An equipment box stands on an L-shaped shelf at the back of a rover, and people lean on it. Stiffen the L from below, at two places.

Datum: the shelf's inside corner.
- Shelf: 3 mm aluminium 5052, 176 mm wide, reaching 157 mm out. The upright leg reaches 55 mm down. The inside bend has a 3 mm radius.
- At each place there is a lane 8 mm wide under the shelf, between a cut-out's edge and the body of a nut.

Design for 200 N downward, 87 mm out from the leg and midway between the two places, so 100 N each. Outdoors, in rain. The shelf is coated after this is fitted. Two a year.

Alone, the shelf's bend would carry 200 x 87 = 17,400 N mm on a section 176 x 3 mm: 66 MPa, and it would bounce. A triangular web turns that into load along a plate's edge.

I laser-cut it from the shelf's own alloy and thickness, 3 mm 5052-H32, so that it welds easily; it needs no bend. It fits the 8 mm lane.

It runs 135 mm out, well past the load, and the full 55 mm down the leg. The inner corner is cut off by 3.5 mm to clear the bend's 3 mm radius. The outer end is 6 mm high, and the foot has a 6 mm flat, so neither runs out to a thin point at the weld.

At the root 51.5 mm of depth remains: 100 x 87 / (3 x 51.5² / 6) = 6.6 MPa, a tenth of the bare shelf's stress.

The part in build123d (millimetres):

```python
"""Shelf gusset. Drawn flat from the shelf's inside corner."""

import math
from build123d import *

Z = Vector(0, 0, 1)


def sin(angle):
    return math.sin(math.radians(angle))


def tan(angle):
    return math.tan(math.radians(angle))


HULL_T, HULL_BEND = 3, 3
SHELF_DROP = 58
GUSSET_L = 135


def outline(points):
    """A flat face through (x, y) or (x, y, corner radius) points."""
    runs = []
    for k, point in enumerate(points):
        here, radius = Vector(*point[:2]), point[2] if len(point) > 2 else 0
        back, on = ((Vector(*points[i % len(points)][:2]) - here).normalized() for i in (k - 1, k + 1))
        half = back.get_angle(on) / 2
        reach = radius / tan(half)
        runs.append([here + back * reach, here + (back + on).normalized() * (radius / sin(half) - radius), here + on * reach] if radius else [here])
    edges = []
    for run, following in zip(runs, runs[1:] + runs[:1]):
        edges += [Edge.make_three_point_arc(*run)] if len(run) > 1 else []
        edges += [Edge.make_line(run[-1], following[0])] if (run[-1] - following[0]).length > 1e-6 else []
    face = Face(Wire(edges))
    return face if face.normal_at().Z > 0 else -face


def along_z(face, start, end, mode=Mode.ADD):
    extrude(Plane.XY.offset(start) * face, end - start, dir=Z, mode=mode)


relief = HULL_BEND + 0.5
with BuildPart() as gusset:
    along_z(outline([(relief, 0), (GUSSET_L, 0), (GUSSET_L, -6), (6, HULL_T - SHELF_DROP), (0, HULL_T - SHELF_DROP), (0, -relief)]), 0, HULL_T)

result = gusset.part
```
